One insulating shaft must open all three poles of a 415 V breaker together. Sizes are in mm from its axis, contacts closed; "ahead" is toward the contacts.
- It turns 24° in U-shaped seats 8.3 wide, in case walls at x ±13.4 to 15.8. The case floor is 13 below.
- Poles at x 0, ±25. Each has a copper arm 4 thick on a 3 mm pin, 13 ahead. After 5.5° of free turn the bar must lift the arm 7 ahead of its pin, 5.2 below the axis.
- Contact springs, 5.4 diameter, stand on the axis line from 9.5 below. Each contact presses with 11.5 N at 41 ahead.
- Two drive links, 5.8 over their outsides, share the centre pin.
- If contacts weld, two steel heels at x ±10.2 to 11.4 must be stopped above, at radius 8.4, 225 N each. Frame plates stand at x ±11.5.
- 8 kV impulse; arcs nearby.
- 200,000 a year.

The bar joins three live poles beside their arcs, so it is compression-moulded in BMC, which insulates and does not soften.

Necks of 8 mm join three blocks. An outer contact twists its neck with 11.5 N × 41 mm = 470 N·mm, or 4.7 MPa. The heels load it more: 225 N × 3.85 mm to the seat, over 50 mm³, bends it at 17 MPa.

The blocks are 14 mm wide, with slots open to the front for the arms; the centre slot is 6.3 mm, to take the links too. Cups of 6.1 mm hold the springs. Under each arm a 4 mm rib runs out to a lip 20 mm ahead, which lifts the arm. The 3.15 mm pin bores are formed by side pins in the mould.

Two lugs meet the heels. Their tops are rounded about the bar's axis, so the heels' force passes through the axis and does not turn the bar. Collars of 11 mm run close to the case walls and keep the arms centred.

The model, in CadQuery:

```python
"""Crossbar."""

from math import cos, radians, tan
import cadquery as cq

HALF_W = 39
PITCH = 25
DRAFT = 0.5
POLES = (-PITCH, 0, PITCH)
SIDES = (-1, 1)
BAY_WALL = 15.6
SHAFT = (-7, 16)
WRIST = (6, 16)
WIPE = 5.5
PIN = 3
LINK_T = 0.8
LOWER_X = 2.1
FRAME_X = 11.5
LUG_Y = (-3.8, -0.5)
LUG_R = 8.4
ARM_T = 4
ARM_BELLY = 11.5
CUP_Z = 6.5
NECK = 8


def prism(x0, x1, y0, y1, z0, z1):
    """Extrudes a rectangle from z0 to z1, narrowing by the draft."""
    return (
        cq.Workplane("XY", origin=((x0 + x1) / 2, (y0 + y1) / 2, z0))
        .rect(abs(x1 - x0), abs(y1 - y0))
        .extrude(z1 - z0, taper=DRAFT)
    )


def across(d, x0, x1, y=0):
    """Extrudes a disc from x0 to x1."""
    return cq.Workplane("YZ", origin=(x0, y, 0)).circle(d / 2).extrude(x1 - x0)


REACH, BLOCK_Y, LIP_Y, ARM_BORE = WRIST[0] - SHAFT[0], (-4.8, 16.5), 20, PIN + 0.15


def crossbar_room():
    """Slots for the arms, whose floors stop them, and cups for their springs."""
    floor = (ARM_BELLY - WRIST[1]) / cos(radians(WIPE)) - (LIP_Y - REACH) * tan(radians(WIPE))
    room = cq.Workplane("XY")
    for x in POLES:
        w = ARM_T / 2 + 0.25 if x else LOWER_X + LINK_T + 0.25
        cup = cq.Workplane("XY", origin=(x, 0, 5)).circle(6.1 / 2).extrude(CUP_Z - SHAFT[1] - 5, taper=DRAFT)
        room = room.add(prism(x - w, x + w, BLOCK_Y[0] - 1, LIP_Y + 1, 5, floor).union(cup))
    return room.combine()


keel = CUP_Z - SHAFT[1] - 2

# the lugs stop the handle short of off while a welded contact holds the crossbar
lugs = prism(6.5, FRAME_X - 0.2, *LUG_Y, 0, LUG_R).union(prism(-6.5, 0.2 - FRAME_X, *LUG_Y, 0, LUG_R))
bar = lugs.intersect(across(2 * LUG_R, -PITCH, PITCH)).union(across(NECK, -PITCH, PITCH))
for s in SIDES:  # collars centre the arms in their chutes
    bar = bar.union(across(NECK + 3, s * (BAY_WALL + 0.5), s * (PITCH - 6.5)))

block = cq.Sketch().rect(14, BLOCK_Y[1] - BLOCK_Y[0]).vertices().fillet(1.5)
for x in POLES:
    for z in (4.5, -7.5):
        bar = bar.union(
            cq.Workplane("XY", origin=(x, sum(BLOCK_Y) / 2, 0)).placeSketch(block).extrude(z, taper=DRAFT)
        )
    # a rib carries the lip that lifts the arm
    bar = bar.union(prism(x - ARM_T / 2, x + ARM_T / 2, 0, LIP_Y, 0, keel))
    bar = bar.union(cq.Workplane("XY", origin=(x, 0, -7)).circle(9.2 / 2).extrude(keel + 7, taper=DRAFT))

result = bar.cut(crossbar_room()).cut(across(ARM_BORE, -HALF_W, HALF_W, REACH))
```
